Please design the front door of a small control cabinet that holds air valves. The cabinet is an open steel box, 350 mm wide, 400 mm high and 180 mm deep, with a 1.5 mm rim that the door closes onto.

From the door's centre: two weld-on hinges sit on the right side, 130 mm above and below the middle, with their pins level with the rim. Their leaves need 7 mm of flat wall next to the joint. A quarter-turn lock with a 19 mm body goes 120 mm left of centre at mid-height; its 45 mm tongue swings behind a catch on the cabinet's left wall. The valves and their tubes fill most of the cabinet's depth, so some extra room inside the door is welcome. It is opened for adjustment only, in a clean hall. Forty a year.

A flat sheet would flex at the lock and give the hinges nothing to be welded to. The door is therefore a shallow tray of 1.5 mm DC01, 350 x 400 mm, with all four edges folded back 15 mm. Its rim meets the cabinet's rim edge to edge, and the tray adds 13.5 mm of depth for tubes.

The bend has an inside radius of one thickness and uses up 3 mm of the wall. That leaves 12 mm flat, enough for the 7 mm hinge leaves.

The blank is laser-cut with the only opening, a 19.3 mm hole for the lock. At this volume folding on standard tools beats any pressing die. The folded walls stop 0.2 mm short of each other at the corners, which are then welded closed, so the rim is continuous and stiff.

The part in CadQuery (millimetres):

```python
"""Door, drawn face down: its outside lies on z = 0. Seen from the front, x points right and y down."""

import math

import cadquery as cq

PANEL_PLAY = 0.3
CABINET_W = 350
CABINET_H = 400
DOOR_DEEP = 15
CABINET_T = 1.5
CORNER_GAP = 0.2
LOCK_X = -120
LOCK_D = 19


def wall(half, length, height, t):
    """A bend and the wall above it, on the +x side; the wall widens towards the corners above the bend."""
    x, z = half - 2 * t, 2 * t
    s = math.sqrt(0.5)
    bend = (
        cq.Workplane("XZ")
        .moveTo(x, 0)
        .threePointArc((x + 2 * t * s, z - 2 * t * s), (half, z))
        .lineTo(half, height)
        .lineTo(half - t, height)
        .lineTo(half - t, z)
        .threePointArc((x + t * s, z - t * s), (x, t))
        .close()
        .extrude(length / 2 - 2 * t, both=True)
    )
    upper = (
        cq.Workplane("XY")
        .box(t, length - 2 * (t + CORNER_GAP), height - 3 * t, centered=(False, True, False))
        .translate((half - t, 0, 3 * t))
    )
    return bend.union(upper)


w = CABINET_W
h = CABINET_H
deep = DOOR_DEEP
t = CABINET_T

box = (
    cq.Workplane("XY")
    .box(w - 4 * t, h - 4 * t, t, centered=(True, True, False))
    .faces(">Z")
    .workplane(origin=(0, 0, t))
    .pushPoints([(LOCK_X, 0)])
    .hole(LOCK_D + PANEL_PLAY)
)
for side, half, length in ((0, w / 2, h), (90, h / 2, w), (180, w / 2, h), (270, h / 2, w)):
    box = box.union(wall(half, length, deep, t).rotate((0, 0, 0), (0, 0, 1), side))

result = box
```
